The belt drive at the root of a sprue picker's boom needs a seat for its gearhead. x runs along the boom and y backward from the swivel axis, z up from the boom's middle.

It stands on the beam's shelf: top at z = 44, 6 mm thick, y from 46 to 104, ending at x = 58. You may drill the shelf to suit. The gearhead sits on top with its face at z = 82 and its axis at (0, 93.7). It has a 35 mm spigot, 3 high, and four M4 threads on a 44 mm circle at 45°. Its pulley, 42 mm across the flanges, turns below between z = 45 and 73. The belt leaves toward -x between y = 73 and 114 and pulls with at least 310 N at z = 55.

A carriage passes at y = 122. In front, the swivel drive's round flanges, 106 mm across, reach back to y = 53 between z = 72 and 90. The boom's cover ends at x = -59 with its top at z = 74, and the seat should lap over that edge. Quantity: 300 a year.

The seat has to bridge a pulley and still let a belt out on one side, so it is a table with an L-shaped foot. A 14 mm wide leg runs along the front, 4 mm clear of the belt, and a block 28 mm long stands behind the pulley at the root. The belt's side stays open.

The top is 7.5 mm thick from z = 74.5, which clears the pulley by 1.5 and the cover by about 0.5. It reaches 8 mm over the cover's end and stops at y = 120, 2 mm short of the carriage.

Two 6 mm dowels take the belt's pull, 155 N each. At full drive the pull is all in one run, at worst the rear one at y = 112.8. That is 41.8 mm behind the dowels' middle and they stand 67.9 mm apart, so the twist adds 310 x 41.8 / 67.9 = 191 N to each, square to the line between them. Together that makes 273 N on the rear one: 273 / 28.3 = 9.6 MPa, which is little for steel. Three M4 screws, sunk 9 mm, hold the seat down. The gearhead's screws come from below, countersunk. It is milled from a sawn 6061-T6 block, which keeps bore and dowel holes square to the foot.

CAD program (FreeCAD, mm):

```python
"""Drive seat."""

import math
import FreeCAD as App
import Part
from FreeCAD import Vector

CLEARANCE = {3: 3.4, 4: 4.5, 5: 5.5, 6: 6.6}
COUNTERBORE = {3: 6.5, 4: 8, 5: 10, 6: 11}
SUNK_HEAD = 2.24  # ISO 10642 head, in diameters
LEAD_IN = 0.5
DOWEL = 6


def circle_of(radius, count, start=0, centre=(0, 0)):
    angles = [math.radians(start + 360 * k / count) for k in range(count)]
    return [(centre[0] + radius * math.cos(a), centre[1] + radius * math.sin(a)) for a in angles]


GEARHEAD = {"X": dict(d=50, nose=30, ring=30, adapter=18, circle=44, spigot=35, screw=4, ratio=5),
            "Y": dict(d=60, nose=18, ring=18, adapter=24, circle=52, spigot=40, screw=5, ratio=3)}
BELT_PITCH = 5
BELT_BACK = 1.17
PULLEY = {"X": dict(teeth=24, flange=42, hub=27), "Y": dict(teeth=20, flange=36, hub=25)}
PULLEY_R = {axis: pulley["teeth"] * BELT_PITCH / (2 * math.pi) for axis, pulley in PULLEY.items()}
CLAMP_T = 8
COVER_ROOT = -59
BEAM_ROOT = 58
SHELF_Z = 44
SHELF_BACK = 104
RAIL_Y = 92
RAIL_20 = dict(width=20, height=17.5, waist=14.6, pitch=60, hole=6, head=9.5, sink=8.5, top=30, gap=4.6, block=(77.5, 50.5, 44), holes=(36, 32), thread=(5, 6), port=32)
PLATE_FRONT = RAIL_Y + RAIL_20["top"]
X_DRIVE_Y = round(PLATE_FRONT - CLAMP_T - BELT_BACK - PULLEY_R["X"], 2)
SEAT_UNDER, SEAT_TOP, SEAT_SCREWS = 74.5, 82, [(-44, 62), (44, 62), (44, 96)]
SEAT_DOWELS = [(-22, 63), (44, 79)]  # they take the belt's pull
WAYS = {"+z": Vector(0, 0, 1), "-z": Vector(0, 0, -1)}


def spots(way, level, points):
    """Places on the face that looks that way at that level; points give the other two coordinates."""
    return [(Vector(px, py, level), WAYS[way]) for px, py in points]


def outline(level, corners, radius=0):
    """A polygon with square corners; a corner's third number is its radius."""
    points = [Vector(c[0], c[1], level) for c in corners]
    bends = []
    for k, c in enumerate(corners):
        p = points[k]
        r = c[2] if len(c) > 2 else radius
        back = (points[k - 1] - p).normalize()
        ahead = (points[(k + 1) % len(points)] - p).normalize()
        middle = p + (back + ahead) * (r * (1 - math.sqrt(0.5)))
        bends.append((r, p + back * r, middle, p + ahead * r))
    edges = []
    for k, (r, first, middle, last) in enumerate(bends):
        edges.append(Part.LineSegment(bends[k - 1][3], first).toShape())
        if r:
            edges.append(Part.Arc(first, middle, last).toShape())
    return Part.Face(Part.Wire(edges))


def prism(start, end, corners, radius=0):
    """An outline drawn along z."""
    return outline(start, corners, radius).extrude(Vector(0, 0, end - start))


def rectangle(across, along):
    return [(across[0], along[0]), (across[1], along[0]), (across[1], along[1]), (across[0], along[1])]


def drilled(shape, places, diameter, depth, lead_in=0):
    for point, way in places:
        shape = shape.cut(Part.makeCylinder(diameter / 2, depth, point, way * -1))
        if lead_in:
            shape = shape.cut(Part.makeCone(diameter / 2 + lead_in, diameter / 2, lead_in, point, way * -1))
    return shape


def counterbored(shape, places, size, sink, depth):
    shape = drilled(shape, places, CLEARANCE[size], depth)
    return drilled(shape, places, COUNTERBORE[size], sink)


def countersunk(shape, places, size, depth):
    return drilled(shape, places, CLEARANCE[size], depth, (SUNK_HEAD * size - CLEARANCE[size]) / 2)


def gearhead_screws(axis, centre=(0, 0)):
    return circle_of(GEARHEAD[axis]["circle"] / 2, 4, 45, centre)


x, y, leg = (COVER_ROOT - 8, BEAM_ROOT), (55, 120), 69
seat = prism(SEAT_UNDER, SEAT_TOP, rectangle(x, y), 3)
shelf = prism(SHELF_Z, SEAT_UNDER, [(-54, y[0], 0), (x[1], y[0]), (x[1], SHELF_BACK, 0), (30, SHELF_BACK), (30, leg, 7), (-54, leg)], 3)
seat = seat.fuse(shelf).removeSplitter()
seat = drilled(seat, spots("+z", SEAT_TOP, [(0, X_DRIVE_Y)]), GEARHEAD["X"]["spigot"], SEAT_TOP - SEAT_UNDER, LEAD_IN)
seat = countersunk(seat, spots("-z", SEAT_UNDER, gearhead_screws("X", (0, X_DRIVE_Y))), 4, SEAT_TOP - SEAT_UNDER)
seat = counterbored(seat, spots("+z", SEAT_TOP, SEAT_SCREWS), 4, 9, SEAT_TOP - SHELF_Z)
seat = drilled(seat, spots("-z", SHELF_Z, SEAT_DOWELS), DOWEL, 8)

result = seat.removeSplitter()
Part.show(result)
```
